Design the panel that holds the robot's switches on the outside of one frame rail, where a bystander can hit the stop button.

Datum is on the rail's centre line, x forward, y down. The rail is 25 mm square tube with a 1.5 mm wall; two 4.2 mm tapping screws go in at x = ±65. The controls sit in a row at y = 45: stop button at x = 86, start button at 42 and isolator at 4, each for a 22.3 mm hole, and a fuse holder at −26 for a 15 mm hole. A relay hangs behind, on M4 screws at x = −106 and −46.

A box of 236 x 62, centred at y = 45, closes the back. Its four 2.9 mm screws are at x = ±111.5, y = 20.5 and 69.5, and its rim needs a flat face to seal on. Someone may slap the stop button with 150 N. Sun, dust, rain. One per robot, 20 a year.

Everything here is a hole in one plane, so I make a flat laser-cut plate with no bends. That also gives the box's seal the face it needs.

It measures 244 x 88 mm with 5 mm corners. That leaves 4 mm beside the box and 3 below it, and the top edge ends 9 mm above the rail's centre line, still on the rail.

A slap on the stop button bends the plate over the rail's lower edge: 150 N x 32.5 mm = 4.9 N m. If 100 mm of the width carries it, a 2 mm plate sees about 73 MPa, well below what 5052-H32 bears. The sheet is also thick enough to press in M4 clinch nuts for the relay, in 5.4 mm holes, so nobody has to hold a nut behind it.

The rail screws get 4.8 mm holes and the box screws 3.4. Tumbling takes the edges off for hands, and powder coat keeps the weather out.

CAD program (build123d, mm):

```python
"""Switch plate."""

from collections import namedtuple
from functools import cache
from math import cos, radians, sin
from build123d import *

CLEAR = {2: 2.4, 2.2: 2.6, 2.9: 3.4, 3: 3.4, 4: 4.5, 4.2: 4.8, 5: 5.5, 6: 6.6, 8: 9}  # clearance holes
Unit = namedtuple("Unit", "length width height apart y", defaults=(0,))  # a bought case with an ear at each end, its holes that far apart
RELAY = Unit(51, 34, 31, 60)
SWITCH_L = 244
SWITCH_H = 88
SWITCH_T = 2
SWITCH_SCREW = 65
SWITCH_DROP = 45
RELAY_AT, FUSE_AT, ISOLATOR_AT, START_AT, STOP_AT, SWITCH_HOLE, FUSE_HOLE = -76, -26, 4, 42, 86, 22.3, 15
RELAY_SCREWS = [(RELAY_AT + s * RELAY.apart / 2, SWITCH_DROP) for s in (-1, 1)]
BOX_L = 236
BOX_H = 62
BOX_INSET = 6.5
BOX_SCREWS = [(sx * (BOX_L / 2 - BOX_INSET), SWITCH_DROP + sy * (BOX_H / 2 - BOX_INSET)) for sx in (-1, 1) for sy in (-1, 1)]
CLINCH_D = 5.4
CUT = Mode.SUBTRACT


def polar(r, count, start=0, about=(0, 0)):
    return [(about[0] + r * cos(radians(start + 360 * k / count)), about[1] + r * sin(radians(start + 360 * k / count))) for k in range(count)]


def pegs(d, z0, z1, spots=((0, 0),), mode=Mode.ADD):
    with Locations(*[(x, y, (z0 + z1) / 2) for x, y in spots]):
        Cylinder(d / 2, abs(z1 - z0), mode=mode)


def holes(d, z0, z1, spots=((0, 0),)):
    pegs(d, z0, z1, spots, CUT)


def rounded(length, width, r, z=0, at=(0, 0)):
    with BuildSketch(Plane.XY.offset(z)) as sketch:
        with Locations(at):
            RectangleRounded(length, width, r)
    return sketch.sketch


@cache
def make_switch_plate():
    with BuildPart() as plate:
        extrude(rounded(SWITCH_L, SWITCH_H, 5, at=(0, SWITCH_H / 2 - 9)), amount=SWITCH_T)
        holes(CLEAR[4.2], 0, SWITCH_T, polar(SWITCH_SCREW, 2))
        holes(SWITCH_HOLE, 0, SWITCH_T, [(x, SWITCH_DROP) for x in (STOP_AT, START_AT, ISOLATOR_AT)])
        holes(FUSE_HOLE, 0, SWITCH_T, [(FUSE_AT, SWITCH_DROP)])
        holes(CLINCH_D, 0, SWITCH_T, RELAY_SCREWS)
        holes(CLEAR[2.9], 0, SWITCH_T, BOX_SCREWS)
    return plate.part


result = make_switch_plate()
```
